- Takes drive from one roller chain, gives part of it to a wheel's shaft and passes the rest to a second chain.
- Datum: the face of the lock nut that holds it; distances in mm along the shaft. A sleeve of 60 diameter stops it at 58.
- Chain planes at 8 and 50. Chains: ISO 606 16B-1, pitch 25.4, roller 15.88, 17.02 between inner plates, plates 21 high, 36.1 over the pins, 5.4 more at a connecting link.
- Shaft: involute spline, module 1, 37 teeth, 20°, tip 39.5, from 1 to 43.
- The driving sprocket has 17 teeth; the ratio is 1:1.
- Floor: 86 below the axis.
- It is fitted through a round opening of 158 whose centre lies 2 above the axis.
- Peak torque 1,410 N m, both ways; 113 rpm.
- 120 a year.

With the ratio at 1:1, both rows get 17 teeth. The chain then reaches 79.6 below the axis and clears the floor by 6. The tip diameter of 149 passes the opening with 2.5 to spare at the bottom.

Each row is 16 wide, for the 17.02 between the chain's plates, and its tips are bevelled to lead the chain on. The rows are 42 apart, which leaves 5.9 between the two chains' pins. A connecting link facing the other chain would leave only 0.5, so its clip belongs on the outside. Between the rows I turn the body down to 100; the plates reach in to about 115.

One piece of C45 carries the torque from row to row without a joint. It is turned, its teeth are milled and hardened, and the bore is broached. Over 42 of spline the flanks see about 24 MPa at peak torque.

The model, in build123d:

```python
"""Twin sprocket."""

import math
from build123d import *

AXLE_SPLINE = dict(tip=39.5, module=1, teeth=37, angle=20, shift=0.25, depth=2.25)
CHAIN = dict(pitch=25.4, teeth=17, roller=15.88, inner=17.02, plate=3.6, height=21)  # ISO 606 16B-1
SPROCKET_D = 149
TOOTH_W = 16
ROW_GAP = 42
SPROCKET_WAIST = 100
SPROCKET_W = ROW_GAP + TOOTH_W


def outline(points):
    """A closed face through (x, y) corners; a third number rounds that corner."""
    spots = [Vector(p[0], p[1]) for p in points]
    corners = []
    for k, (point, here) in enumerate(zip(points, spots)):
        back, on = (spots[k - 1] - here).normalized(), (spots[(k + 1) % len(spots)] - here).normalized()
        if len(point) < 3 or not point[2]:
            corners.append((here, None, here))
            continue
        half = math.acos(back.dot(on)) / 2
        run, rise = point[2] / math.tan(half), point[2] / math.sin(half) - point[2]
        corners.append((here + back * run, here + (back + on).normalized() * rise, here + on * run))
    edges = []
    for (start, middle, end), (following, _, _) in zip(corners, corners[1:] + corners[:1]):
        if middle is not None:
            edges.append(Edge.make_three_point_arc(start, middle, end))
        if (following - end).length > 1e-6:
            edges.append(Edge.make_line(end, following))
    face = Face(Wire(edges))
    return face if face.normal_at().Z > 0 else -face


def turned(points):
    """The half section of a turned piece about z, from (diameter, z) corners."""
    return Plane.XZ * outline([(p[0] / 2, *p[1:]) for p in points])


def polar(radius, angle, centre=(0, 0)):
    return centre[0] + radius * math.cos(math.radians(angle)), centre[1] + radius * math.sin(math.radians(angle))


def pitch_radius(chain):
    return chain["pitch"] / 2 / math.sin(math.pi / chain["teeth"])


def teeth_arcs(chain, tip_d):
    """A roller-chain sprocket's outline as three-point arcs, anticlockwise from the gap on +x."""
    radius, step, seat = pitch_radius(chain), 360 / chain["teeth"], chain["roller"] * 0.515
    flank, arcs = chain["pitch"] - seat, []
    reach = math.degrees(math.acos((radius ** 2 + tip_d ** 2 / 4 - flank ** 2) / (radius * tip_d)))
    for k in range(chain["teeth"]):
        angle = k * step
        here, ahead = polar(radius, angle), polar(radius, angle + step)
        chord = angle + 90 + step / 2
        rise, fall = polar(tip_d / 2, angle + step - reach), polar(tip_d / 2, angle + reach)
        arcs += [(polar(seat, angle - 90 - step / 2, here), polar(radius - seat, angle), polar(seat, chord, here)),
                 (polar(seat, chord, here), polar(flank, chord + 190, ahead), rise),
                 (rise, polar(tip_d / 2, angle + step / 2), fall),
                 (fall, polar(flank, chord - 10, here), polar(seat, chord + 180, ahead))]
    return arcs


def teeth(chain, tip_d):
    return Face(Wire([Edge.make_three_point_arc(*arc) for arc in teeth_arcs(chain, tip_d)]))


def spline_bore(spline):
    return spline["tip"] - (2 * spline["depth"] - 0.4) * spline["module"]


def spline_flanks(spline, play=0, points=3):
    """Points on each flank of an involute spline, between the shaft's root and the hub's, anticlockwise from a gap on +x; play comes off the shaft's teeth."""
    module, count, pressure = spline["module"], spline["teeth"], math.radians(spline["angle"])
    radius, root, top = module * count / 2, spline["tip"] / 2 - spline["depth"] * module, spline["tip"] / 2 + 0.1 * module
    thick = module * (math.pi / 2 + 2 * spline["shift"] * math.tan(pressure)) - play
    involute = lambda angle: math.tan(angle) - angle
    half = lambda r: math.degrees(thick / 2 / radius + involute(pressure) - involute(math.acos(radius * math.cos(pressure) / r)))
    rising = [root + (top - root) * k / (points - 1) for k in range(points)]
    return [[polar(r, 360 * (k + 0.5) / count + way * half(r)) for r in rising[::-way]] for k in range(count) for way in (-1, 1)]


def spline_face(spline, play=0):
    flanks = spline_flanks(spline, play)
    return Face(Wire([edge for flank, ahead in zip(flanks, flanks[1:] + flanks[:1]) for edge in (Edge.make_three_point_arc(*flank), Edge.make_line(flank[-1], ahead[0]))]))


def bored(diameter, start, end, lead=0.5):
    """A through bore with a lead-in at each end."""
    return [(diameter + 2 * lead, start), (diameter, start + lead), (diameter, end - lead), (diameter + 2 * lead, end)]


TOOTH_TAPER = (12, 1.5)  # on the diameter, and along the axis


def tooth_row(z):
    return [(SPROCKET_D - TOOTH_TAPER[0], z), (SPROCKET_D, z + TOOTH_TAPER[1]), (SPROCKET_D, z + TOOTH_W - TOOTH_TAPER[1]), (SPROCKET_D - TOOTH_TAPER[0], z + TOOTH_W)]


TWIN_OUTSIDE = tooth_row(0) + [(SPROCKET_WAIST, TOOTH_W), (SPROCKET_WAIST, ROW_GAP)] + tooth_row(ROW_GAP)


def broach_spline(spline, start, end):
    extrude(Pos(0, 0, start) * spline_face(spline), end - start, dir=(0, 0, 1), mode=Mode.SUBTRACT)


outside = TWIN_OUTSIDE
spline = AXLE_SPLINE

with BuildPart() as piece:
    revolve(turned(outside + bored(spline_bore(spline), 0, SPROCKET_W)[::-1]), Axis.Z)
    extrude(teeth(CHAIN, SPROCKET_D + 1), SPROCKET_W, dir=(0, 0, 1), mode=Mode.INTERSECT)
    broach_spline(spline, 0, SPROCKET_W)

result = piece.part
```
